Four of these hold an air cylinder together, so we need 8,000 a year, and other lengths in small lots.

Measure from the rear face of the cylinder's cap. A 5/16-24 nut, 6.75 mm high, bears on that face and is tightened to 15 N·m; there is 20 mm of room behind it. The rod then runs forward through 8.5 mm holes in the end blocks and past a tube of 57.15 mm outside diameter, with its own axis 33.05 mm from the tube's. At 295.3 mm it reaches a flange 9.5 mm thick, tapped 5/16-24 right through. A machine frame lies flat against the far side of that flange and must not be touched.

Air pressure pulls on each rod with 0.7 kN, again and again, and the joints must never open. Dust and oil mist surround it.

I choose drawn C45 bar of 7.14 mm, which is the thread's pitch diameter. The bar is cut and chamfered and both threads are rolled, with no turning, which suits 8,000 a year and any length. The rods are painted.

The thin shank also leaves 33.05 - 3.57 - 28.58 = 0.9 mm to the tube.

The rod is 313.3 mm long. At the rear it stands 10 mm out of the cap, 3 mm more than the nut, with 18 mm of thread so that the nut can't run out of it. At the front 8 mm of thread enters the flange and jams at its run-out, with the tip 1.5 mm short of the frame.

15 N·m gives about 15 / (0.2 x 0.00794) = 9.4 kN, thirteen times the air's pull. The stress is 9,400 / 37.4 = 251 MPa in the thread, and drawn C45 yields above 400 MPa.

The model, in CadQuery:

```python
"""Tie rod. Its rear tip lies on z = 0 and z runs forward, so the cap's rear face is at z = 10."""

import cadquery as cq

INCH = 25.4
STROKE = 8 * INCH
TUBE_L = STROKE + 1.125 * INCH
HEAD_T = 1.5 * INCH
CAP_T = INCH
TIE_D = 7.88  # class 2A crests measure 7.73 to 7.91; the 2B threads in nut and flange are drawn alike
TIE_SHANK_D = 9 / 32 * INCH  # 7.14: within the class 2A pitch diameter, 7.13 to 7.22
TIE_THREAD_L = 18  # at the nut
TIE_STUD_L = 8  # jams at its run-out with the tip over a pitch inside the flange's face
TIE_PROUD = 10  # behind the cap
TIE_CHAMFER = 0.7
HEAD_X = CAP_T + TUBE_L
FLANGE_X = HEAD_X + HEAD_T
TIE_L = TIE_PROUD + FLANGE_X + TIE_STUD_L

result = (
    cq.Workplane("XY")
    .circle(TIE_D / 2)
    .extrude(TIE_THREAD_L)
    .faces("<Z")
    .chamfer(TIE_CHAMFER)
    .faces(">Z")
    .workplane()
    .circle(TIE_SHANK_D / 2)
    .extrude(TIE_L - TIE_THREAD_L - TIE_STUD_L)
    .faces(">Z")
    .workplane()
    .circle(TIE_D / 2)
    .extrude(TIE_STUD_L)
    .faces(">Z")
    .chamfer(TIE_CHAMFER)
)
```
